Inductive switches, 8 mm across with a range of 2 mm, tell a three-axis loader that it nears the end of its travel; they need a target to see. Once tripped, a switch must stay covered until the end buffer is squeezed: 70 mm on two axes and 135 mm on the third. The switches screw in and out, so their height can be set. The tightest place is a flat strip 13 mm wide between a guide block and the edge of a moving column, where nothing may stand up that a switch could hit. One piece for all axes is wanted, 800 a year, in coolant mist.

An inductive switch sees steel best, so the dog is mild steel, zinc plated against the mist. Bright bar of 12 × 5 mm fits the 13 mm strip and is half as wide again as the switch, so a small side error does not lose the signal.

One length has to serve every axis. At 80 mm a single dog covers the 70 mm with some to spare, and two butted end to end give 160 mm for the axis that needs 135.

Two M4 countersunk screws, 36 mm apart, hold it. Their heads are 9 mm across, inside the 12 mm width, and sink flush, so a switch can pass 1 mm above. The countersink is 2.2 mm deep, less than half the thickness. Sawing and jig drilling are all it takes.

CAD program (CadQuery, mm):

```python
"""Switch dog."""

import cadquery as cq


def row(count, pitch, middle=0):
    return [middle + (k - (count - 1) / 2) * pitch for k in range(count)]


def grid(xs, ys):
    return [(x, y) for x in xs for y in ys]


CLEAR = {4: 4.5, 5: 5.5, 6: 6.6, 8: 9, 12: 14}
SUNK_HEAD = 2.24  # ISO 10642: head over thread diameter
DOG_L, DOG_W, DOG_T, DOG_SCREWS = 80, 12, 5, row(2, 36)

result = (
    cq.Workplane("XY")
    .box(DOG_L, DOG_W, DOG_T, centered=(True, True, False))
    .faces(">Z")
    .workplane()
    .pushPoints(grid(DOG_SCREWS, [0]))
    .cskHole(CLEAR[4], SUNK_HEAD * 4, 90)
)
```
